On the moving head of a treatment table, a small gear motor hangs beside the rod that pushes on a patient's neck. It needs a cover that a patient may touch.

- The motor is 36 mm across and hangs 72 mm below a flat case face; its terminals reach 76 mm.
- Its two wires leave sideways, 74 mm below that face, through a rubber bush of 4 mm outside diameter. They go toward a duct 36° to one side of the line from the motor to the rod.
- A plate's edge stands 22 mm from the motor's axis, on the rod's side. The duct crosses above this plate, and its end is hollowed to 41.4 mm across about the same axis.
- With the head tilted, the cover can meet the patient first, with up to 80 N before the drive backs off.
- It must come off for service without disturbing the motor.
- Wiped daily. 200 a year.

Touching a patient rules out sharp edges and exposed terminals, so the cover is a closed cup with a 4 mm radius round its lower rim. It is bored from 6061 bar and anodised; at 200 a year a drawing tool would not pay.

The bore is 36.2 mm, which slips over the motor with 0.1 mm all round. An outside diameter of 41 mm leaves a 2.4 mm wall and passes the plate's edge by 1.5 mm. The cup is 80 mm long with a 2 mm floor, so 2 mm of air remains under the terminals.

The wire hole is 4 mm across and centred 74 mm down, between the motor's end and the floor, and turned 36° off the rod's line to face the duct. One M3 thread, 12 mm below the mouth, takes a set screw that grips the motor's body. The usual shortest screw, 3 mm long, is too long for this wall: tightened, it would stand 0.4 mm proud, a hard edge where a patient may touch. So its point is ground back until the screw is 2.4 mm long, which sinks it 0.2 mm below the surface. Spare screws are ground alike. For service the wires are unsoldered at their far end, then the plate and after it the duct are taken off, since the duct's end stands only 0.2 mm from the can and would trap the wires. With the screw loosened, the can slides off downward, and the wires, still soldered to the motor, run back through the bush.

The model, in build123d, draws only the can:

```python
"""Motor can."""

from math import asin, cos, degrees, radians, sin
from build123d import *

Y = Vector(0, 1, 0)
Z = Vector(0, 0, 1)
LEAD_IN = 0.5
MOTOR_D = 36
MOTOR_L = 72
CAN_D, CAN_L, CAN_FLOOR, CAN_EDGE, CAN_SCREW_Z = 41, 80, 2, 4, -12
DUCT_Y = (8, 16)


def at(point, axis=Z, across=None):
    """A place whose z is the axis."""
    return Plane(Vector(point), x_dir=across, z_dir=axis).location


def radial(angle):
    return Vector(cos(radians(angle)), sin(radians(angle)), 0)


def rod(d, point, way, length, mode=Mode.ADD):
    with Locations(at(point, way)):
        Cylinder(d / 2, length, align=(Align.CENTER, Align.CENTER, Align.MIN), mode=mode)


def bore(d, point, way, depth):
    rod(d, point, way, depth, Mode.SUBTRACT)


def outline(points, plane=Plane.XY, corner=fillet):
    """A closed outline; a third number rounds that corner."""
    with BuildSketch(plane) as sketch:
        with BuildLine():
            Polyline(*[p[:2] for p in points], close=True)
        make_face()
        for u, v, *size in points:
            if size and size[0]:
                corner(sketch.vertices().sort_by_distance((u, v, 0))[0], size[0])
    return sketch.sketch


def turned(points):
    """The half section (radius, z) of a turned piece; a third number chamfers that corner."""
    return outline(points, Plane.XZ, chamfer)


CAN_PORT = (4, -MOTOR_L - 2, 180 - degrees(asin(sum(DUCT_Y) / CAN_D)))  # diameter, height and angle of the wires' hole, which opens into the duct

inner, outer = MOTOR_D / 2 + 0.1, CAN_D / 2
with BuildPart() as can:
    revolve(turned([(0, CAN_FLOOR - CAN_L), (inner, CAN_FLOOR - CAN_L), (inner, 0, LEAD_IN), (outer, 0, LEAD_IN), (outer, -CAN_L), (0, -CAN_L)]), Axis.Z)
    fillet(can.edges().group_by(Axis.Z)[0], CAN_EDGE)
    bore(3, (0, 0, CAN_SCREW_Z), Y, CAN_D)  # M3, for a set screw ground back to 2.4 long, so that it sits below the surface
    bore(CAN_PORT[0], (0, 0, CAN_PORT[1]), radial(CAN_PORT[2]), CAN_D)

result = can.part
```
